A food mill's thin-walled bowl needs something to stand on when it is off the pot. Measured from the bowl's axis, its flat underside runs from 52 to 58.5 mm radius, where the corner to the upright wall begins; three notches cut into it, 9 mm wide with square ends, reach 56 mm at their middle and 56.2 mm at their corners, and must stay open. The crank's shaft ends 3 mm below this underside and must not touch the table. The foot carries a full mill of 2.3 kg and a 40 N push from above, is welded on, and sees food acids and dishwashers. 100,000 are needed a year.

The shaft's end sets the height: it hangs 3 mm below the bowl, so a 3 mm foot would let it touch the table. I take 4 mm wire, which leaves 1 mm. A plain round hoop is enough, rolled from stainless 304 wire and butt welded, with no press tool and no sharp edge on the worktop.

Its centre radius is 58.5 mm, the last of the flat underside. There the round wire touches the bowl along a full circle, which suits resistance welding, and the stance is as wide as the flat allows, 121 mm over the outside. The inside radius of 56.5 mm leaves the notches open, by 0.5 mm at their middle and 0.3 mm at their corners. The load of about 63 N is spread round the whole circle, so strength decides nothing here.

The model, in FreeCAD:

```python
"""Foot ring."""

import FreeCAD as App
import Part
from FreeCAD import Vector

FOOT_WIRE, FOOT_R = 4, 58.5

result = Part.makeTorus(FOOT_R, FOOT_WIRE / 2, Vector(0, 0, 0), Vector(0, 0, 1))
Part.show(result)
```
